A training glove warms the back of the hand, and this piece lies between the warm parts and the skin. Measure from a point on the hand's midline, y toward the fingers, x toward the thumb. The heating film is 50 × 28 mm, centred at (5, 14), at 41 °C. Its 5 mm tail runs rearward at x = −7.5. An air manifold is sewn on from outside through a cloth tongue 72 wide, from y = −9 to −31, joined to the glove by a neck from x = −10 to 24. Two of its stitches lie at (0, −6) and (4, −6). A 20 N snag on the hose puts 4 N on the worst stitch hole. A screwdriver must pass at (±20, −14). Stitches of the finger drives begin at y = 32.5. We need 20,000 a year.

Only cloth may touch the skin, and the manifold's stitches need a backing that doesn't stretch under a snag. Woven nylon, 1 mm thick, does both jobs in one piece. It is die-cut flat.

The front patch is 56 × 34 mm, which leaves a 3 mm hem round the film for the seam. It ends at y = 31, behind the finger drives' stitches. The rear follows the 72 mm tongue, so every manifold stitch goes through woven cloth. Between them a neck runs from x = −13 to 24. Its left edge leaves 3 mm beside the heater's tail, and its right edge follows the glove's own neck. Two 5 mm holes at (±20, −14) let the screwdriver through.

The model, in FreeCAD:

```python
"""Lining."""

import math
import FreeCAD as App
import Part
from FreeCAD import Vector

VALVE_PITCH = 20
MANIFOLD_W = 75
MANIFOLD_REAR = -32
MANIFOLD_R = 11
COVER_SCREWS = [(-VALVE_PITCH, -14), (VALVE_PITCH, -14)]
DRIVER_D = 5
TONGUE_W, TONGUE_FRONT, TONGUE_REAR, TONGUE_NECK = MANIFOLD_W - 3, -9, MANIFOLD_REAR + 1, (-10, 24)  # the cloth under the manifold
HEATER_AT = (5, 14)
HEATER_W = 50
HEATER_L = 28
HEM = 3
LINING_T = 1
TAIL_X = -7.5
TAIL_W = 5


def flat_pattern(outline, t):
    """A flat pattern, square corners (x, y, radius)."""
    points = [Vector(x, y, 0) for x, y, r in outline]
    arcs = []
    for i, (x, y, r) in enumerate(outline):
        corner = points[i]
        back = (points[i - 1] - corner).normalize()
        ahead = (points[(i + 1) % len(points)] - corner).normalize()
        middle = corner + (back + ahead) * (r * (1 - math.sqrt(0.5)))
        arcs.append((corner + back * r, middle, corner + ahead * r))
    edges = []
    for i, (start, middle, end) in enumerate(arcs):
        edges.append(Part.LineSegment(arcs[i - 1][2], start).toShape())
        edges.append(Part.Arc(start, middle, end).toShape())
    return Part.Face(Part.Wire(edges)).extrude(Vector(0, 0, t))


DRIVER_HOLES = [(x, y, DRIVER_D) for x, y in COVER_SCREWS]


def tongue_outline():
    """The cloth under the manifold, from left to right"""
    w = TONGUE_W / 2
    return [(-w, TONGUE_FRONT, 3), (-w, TONGUE_REAR, MANIFOLD_R - 1), (w, TONGUE_REAR, MANIFOLD_R - 1), (w, TONGUE_FRONT, 3)]


def lining_outline():
    """Woven, so it hardly stretches. It backs the tongue and covers the heater with its tail, and is sewn round its hem: only cloth touches the skin"""
    (x, y), w, l, left, right = HEATER_AT, HEATER_W / 2 + HEM, HEATER_L / 2 + HEM, TAIL_X - TAIL_W / 2 - HEM, TONGUE_NECK[1]
    return [*tongue_outline(), (right, TONGUE_FRONT, 2), (right, y - l, 2), (x + w, y - l, 5), (x + w, y + l, 5), (x - w, y + l, 5), (x - w, y - l, 5), (left, y - l, 2), (left, TONGUE_FRONT, 2)]


cloth = flat_pattern(lining_outline(), LINING_T)
for x, y, d in DRIVER_HOLES:
    cloth = cloth.cut(Part.makeCylinder(d / 2, LINING_T, Vector(x, y, 0)))

result = cloth
Part.show(result)
```
